The tool flange of a robot's wrist turns in a slim crossed-roller bearing, 70 × 86 × 8 mm, which this part clamps and shields. Take the wrist casting's front face as datum: it is 112 mm across and can be tapped outside an O-ring groove that ends at 93.5 mm. The bearing stands 4 mm out of it. The flange continues as a 75 mm sealing track to its tool face, 36 mm from the datum, where tools up to 90 mm across are bolted on; a 75 × 90 × 8 mm lip seal runs on the track.

As the wrist bends, its head passes a beam whose face lies 52 mm to one side of the flange's axis. On the side away from the beam, a drilled mark on the flange's rim shows the joint's zero, and needs a fellow on this part to line up with. The joint sees up to 120 N m of tilting moment, amid oil mist and dust. Annual quantity is 1,500.

Bearing seat and seal seat must be concentric, so both are turned in a 112 mm ring of 6061-T6 tube. The bearing seat is 3.8 mm deep where the bearing stands out 4, so the ring clamps the bearing and stays 0.2 mm off the casting; the O-ring bridges that gap. An 82 mm bore behind the seat bears on the outer race alone.

The seal sits flush in the front, which ends 31 mm from the datum, 5 short of the tool. A flat milled 50 mm from the axis passes the beam with 2 mm to spare.

Six M4 screws on a 100 mm circle avoid the flat. At 120 N m the worst of six evenly spaced screws would take 4 × 120 / (6 × 0.1) = 800 N; the uneven spacing round the flat makes it nearly 900 N, well under a preload of about 4 kN. Their heads are sunk, which leaves only 1.2 mm of wall to the seal seat: the thinnest spot, to watch when the seal is pressed in.

CAD program (FreeCAD, mm):

```python
"""Flange housing. z runs along the flange's axis toward the tool, with the wrist casting's front face at z = 64; the beam passes on the -x side."""

import math
import FreeCAD as App
import Part
from FreeCAD import Vector


def polar(d, *angles):
    return [(d / 2 * math.cos(math.radians(a)), d / 2 * math.sin(math.radians(a))) for a in angles]


M4_CLEARANCE = 4.5
M4_COUNTERBORE = 7.6
LEAD_IN = 0.5
J6_BEARING_OUTER = 86
J6_BEARING_WIDTH = 8
J6_SEAL_OUTER = 90
J6_SEAL_WIDTH = 8
NIP = 0.2  # a bearing's ring stands so far out of its seat, and its retainer bears on it alone
MARK = (2, 1.5)  # drilled witness marks: a pair lines up across each joint at its zero
BEAM_IN = 52
HEAD_D = 112
HEAD_FRONT = 64
J6_BEARING_Z = 60
NOSE_END = 95
HEAD_FLAT = BEAM_IN - 2
NOSE_BOLTS_GRIP = 22
NOSE_BOLTS_SPOTS = polar(100, 30, 90, 135, 225, 270, 330)


def broken(profile, size=LEAD_IN):
    """A profile of (diameter, z) as (radius, z), with its square outside corners chamfered; a third number is that corner's own chamfer."""
    points = [Vector(p[0] / 2, p[1], 0) for p in profile]
    turn = sum(a.cross(b).z for a, b in zip(points, points[1:] + points[:1]))
    result = []
    for k, here in enumerate(points):
        back, on = points[k - 1] - here, points[(k + 1) % len(points)] - here
        square = abs(back.dot(on)) < 1e-6 and on.cross(back).z * turn > 0 and here.x > 0 and min(back.Length, on.Length) > 2.5 * size
        cut = profile[k][2] if len(profile[k]) == 3 else size * square
        result += [here + back * (cut / back.Length), here + on * (cut / on.Length)] if cut else [here]
    return [(p.x, p.y) for p in result]


def turned(profile, edge=LEAD_IN):
    points = [Vector(r, 0, z) for r, z in broken(profile, edge)]
    face = Part.Face(Part.makePolygon(points + points[:1]))
    return face.revolve(Vector(0, 0, 0), Vector(0, 0, 1), 360)


def rod(d, z0, z1, x=0, y=0):
    return Part.makeCylinder(d / 2, z1 - z0, Vector(x, y, z0))


J6_SHOULDER = J6_BEARING_Z + J6_BEARING_WIDTH
FLANGE_HOUSING = [(J6_BEARING_OUTER, HEAD_FRONT + NIP), (HEAD_D, HEAD_FRONT + NIP), (HEAD_D, NOSE_END, 1), (J6_SEAL_OUTER, NOSE_END), (J6_SEAL_OUTER, NOSE_END - J6_SEAL_WIDTH),
                  (82, NOSE_END - J6_SEAL_WIDTH), (82, J6_SHOULDER), (J6_BEARING_OUTER, J6_SHOULDER)]

housing = turned(FLANGE_HOUSING)
housing = housing.cut(Part.makeBox(20, 80, NOSE_END - HEAD_FRONT, Vector(-HEAD_FLAT - 20, -40, HEAD_FRONT)))

head = HEAD_FRONT + NOSE_BOLTS_GRIP
for x, y in NOSE_BOLTS_SPOTS:
    housing = housing.cut(rod(M4_CLEARANCE, HEAD_FRONT, head, x, y))
    housing = housing.cut(rod(M4_COUNTERBORE, head, head + 12, x, y))

mark = Part.makeCylinder(MARK[0] / 2, MARK[1] + 2, Vector(HEAD_D / 2 - MARK[1], 0, NOSE_END - 3), Vector(1, 0, 0))
housing = housing.cut(mark)

result = housing.removeSplitter()
Part.show(result)
```
